- Carries one robot digit, its worm and its worm wheel.
- Datum: digit's base axis; x across, y toward the palm, z up.
- Axle: 6 mm, along x, held on both sides of a 40.6 mm gap that also locates the wheel endwise.
- Wheel: 35 mm across, lowered in from above. Its crank, 16.4 mm wide, reaches out at the back, through a slot in the cover.
- Worm: along y at z = −25. Its rear ball bearing is 11 mm outside; a thrust bearing, 14 mm outside, bears toward −y at y = −9.5. A 21 mm bearing cartridge enters from the front.
- Digit: 40 mm wide, faces 5.5 mm either side of its centreline. Must be stopped at 60° toward the palm.
- Front neighbour at y = 22: M3 at (±21.6, −11) and (±21, −23), 3 mm dowels at (±9, −37). Cover at y = −14: M2.5 at (±6.3, −38).
- A 0.8 mm cable leaves downward at x = 16, y = 9, in a 6 mm rubber bung.
- A plug passes below: stay above z = −44.
- Loads: axle 660 N toward −y and 215 N up; worm thrust 590 N toward +y, against the front neighbour.
- 90 a year.

Gear mesh decides this part: axle bore and worm bores must keep their 25 mm distance, so one solid block holds both. At 90 a year I mill it from 6061-T6; a casting would need a tool and the same machining afterwards.

The worm's bores and the dowel holes are made in one set-up. The 21 mm bore runs from the front to a shoulder at y = −9.5, which takes the thrust bearing; an 11 mm bore behind it seats the ball bearing. The upper pocket cuts into the large bore, and there wheel and worm meet.

The cheeks are 4.7 mm thick. Half the axle's load on one gives 350 / (6 × 4.7) = 12 MPa. Their inner faces locate the wheel, so they are held closely.

A ramp milled at 60° in the front wall stops the digit over its full width. Two slots in the floor and two blind holes behind the cover save weight, and one slot gives the cable's loop room. The cable hole is 5.3 mm, which squeezes the bung.

CAD program (CadQuery, mm):

```python
"""Gear housing."""

import cadquery as cq

CLOSED = 60
PITCH = {1.6: 0.35, 2: 0.4, 2.5: 0.45, 3: 0.5, 4: 0.7}
LEAD_IN = 0.3
DOWEL_PRESS = 2.98
HOUSING_W, HOUSING_TOP, HOUSING_ARC_Z = 50, 5.5, -17.5
HOUSING_BACK, HOUSING_FRONT = -14, 22
POCKET_W, POCKET_FRONT, POCKET_FLOOR, POCKET_R = 40.6, 18.2, -17.5, 6.5
CABLE_HOLE = (16, 9)
CABLE_HOLE_D = 5.3
SUMPS, SUMP, SUMP_R, SUMP_DEPTH = [(-16, 0.5), (16, 0.5)], (7.4, 24), 3.3, 10  # they lighten the belly; one holds the touch cable's loop, away from the crank
SUMP_FLOOR = POCKET_FLOOR - SUMP_DEPTH
BELLY_HOLES, BELLY_HOLE_D = {(-14, -32): 30, (14, -32): 17}, 6  # places and depths; they lighten it further, behind the back plate
HOUSING_SCREWS = [(-21.6, -11), (21.6, -11), (-21, -23), (21, -23)]
HOUSING_DOWELS = [(-9, -37), (9, -37)]
HOUSING_THREAD = 6
DOWEL_HOLE = 6.5
BACK_SCREWS = [(-6.3, -38), (6.3, -38)]
TOP_CHAMFER = 0.6
MODULE = 1
TEETH = 32
WORM_PITCH_D, WORM_L = 18, 9
WORM_Z = -(MODULE * TEETH + WORM_PITCH_D) / 2
THRUST = (6, 14, 5)
RADIAL = (4, 11, 4)  # 694
THRUST_SEAT = WORM_L / 2 + THRUST[2]
CARTRIDGE_D = 21
WORM_BORES = [(CARTRIDGE_D, HOUSING_FRONT, -THRUST_SEAT, 0.8), (RADIAL[1], -THRUST_SEAT, HOUSING_BACK, LEAD_IN)]  # diameter, from y, to y, lead-in
HALF_T = 5.5
AXLE_D = 6


def across(x, point=(0, 0), side=1):
    """A place at x and (y, z) whose z axis points across the digit."""
    return cq.Location(cq.Plane((x, *point), (0, 1, 0), (side, 0, 0)))


def along(y, point=(0, 0), side=1):
    """A place at y and (x, z) whose z axis points along y."""
    return cq.Location(cq.Plane((point[0], y, point[1]), (0, 0, 1), (0, side, 0)))


def turned(profile):
    """The solid that a list of (radius, z) gives about z."""
    return cq.Workplane("XZ").polyline(profile).close().revolve(360, (0, 0, 0), (0, 1, 0)).val()


def seat(d, depth, lead_in=LEAD_IN):
    """A flat-bottomed hole that goes down from z = 0, with a lead-in, for a pin, bush or bearing."""
    return turned([(0, 0), (d / 2 + lead_in, 0), (d / 2, -lead_in), (d / 2, -depth), (0, -depth)])


def tap_drill_depth(d, depth):
    return depth + 2.5 * PITCH[d]


def tapped(d, depth):
    """A blind tapped hole that goes down from z = 0, with the tap drill's end below it."""
    core, end = (d - PITCH[d]) / 2, tap_drill_depth(d, depth)
    return turned([(0, 0), (d / 2, 0), (d / 2, -depth), (core, -depth), (core, -end), (0, -end - 0.6 * core)])


def u_outline(plane, top):
    """The outline that housing, back plate and mounts share."""
    half = HOUSING_W / 2
    return (
        plane.moveTo(-half, HOUSING_ARC_Z)
        .lineTo(-half, top)
        .lineTo(half, top)
        .lineTo(half, HOUSING_ARC_Z)
        .threePointArc((0, HOUSING_ARC_Z - half), (-half, HOUSING_ARC_Z))
        .close()
    )


WORM_AXIS = (0, WORM_Z)

housing = (
    u_outline(cq.Workplane("XZ", origin=(0, HOUSING_FRONT, 0)), HOUSING_TOP)
    .extrude(HOUSING_FRONT - HOUSING_BACK)
    .edges("|Y")
    .edges(">Z")
    .chamfer(TOP_CHAMFER)
)

half = POCKET_W / 2
pocket = (
    cq.Workplane("XY")
    .box(POCKET_W, POCKET_FRONT - HOUSING_BACK + 1, HOUSING_TOP - POCKET_FLOOR, centered=(True, False, False))
    .edges("|Z and >Y")
    .fillet(POCKET_R)
    .translate((0, HOUSING_BACK - 1, POCKET_FLOOR))
)
pocket_rim = cq.selectors.BoxSelector(
    (-half - 0.01, HOUSING_BACK + 1, HOUSING_TOP - 0.01),
    (half + 0.01, POCKET_FRONT + 1, HOUSING_TOP + 0.01),
)
housing = housing.cut(pocket).edges(pocket_rim).chamfer(LEAD_IN)

# the ramp that stops the closing phalanx
ramp = (
    cq.Workplane("XY")
    .box(POCKET_W, 2 * HALF_T, HOUSING_FRONT + 5, centered=(True, True, False))
    .rotate((0, 0, 0), (1, 0, 0), -CLOSED)
)
housing = housing.cut(ramp)

housing = housing.cut(seat(AXLE_D, HOUSING_W).moved(across(-HOUSING_W / 2, side=-1)))
for d, mouth, end, lead_in in WORM_BORES:
    housing = housing.cut(seat(d, mouth - end, lead_in).moved(along(mouth, WORM_AXIS)))

sumps = (
    cq.Workplane("XY", origin=(0, 0, POCKET_FLOOR))
    .pushPoints(SUMPS)
    .rect(*SUMP)
    .extrude(-SUMP_DEPTH)
    .edges("|Z")
    .fillet(SUMP_R)
)
housing = housing.cut(sumps)

for p in HOUSING_SCREWS:
    housing = housing.cut(tapped(3, HOUSING_THREAD).moved(along(HOUSING_FRONT, p)))
for p in HOUSING_DOWELS:
    housing = housing.cut(seat(DOWEL_PRESS, DOWEL_HOLE).moved(along(HOUSING_FRONT, p)))
for p in BACK_SCREWS:
    housing = housing.cut(tapped(2.5, HOUSING_THREAD).moved(along(HOUSING_BACK, p, -1)))

for p, depth in BELLY_HOLES.items():
    housing = (
        housing.copyWorkplane(cq.Workplane("XZ", origin=(0, HOUSING_BACK, 0)))
        .pushPoints([p])
        .hole(BELLY_HOLE_D, depth)
    )
housing = (
    housing.copyWorkplane(cq.Workplane("XY", origin=(0, 0, SUMP_FLOOR)))
    .pushPoints([CABLE_HOLE])
    .hole(CABLE_HOLE_D, HOUSING_W / 2)
)

result = housing
```
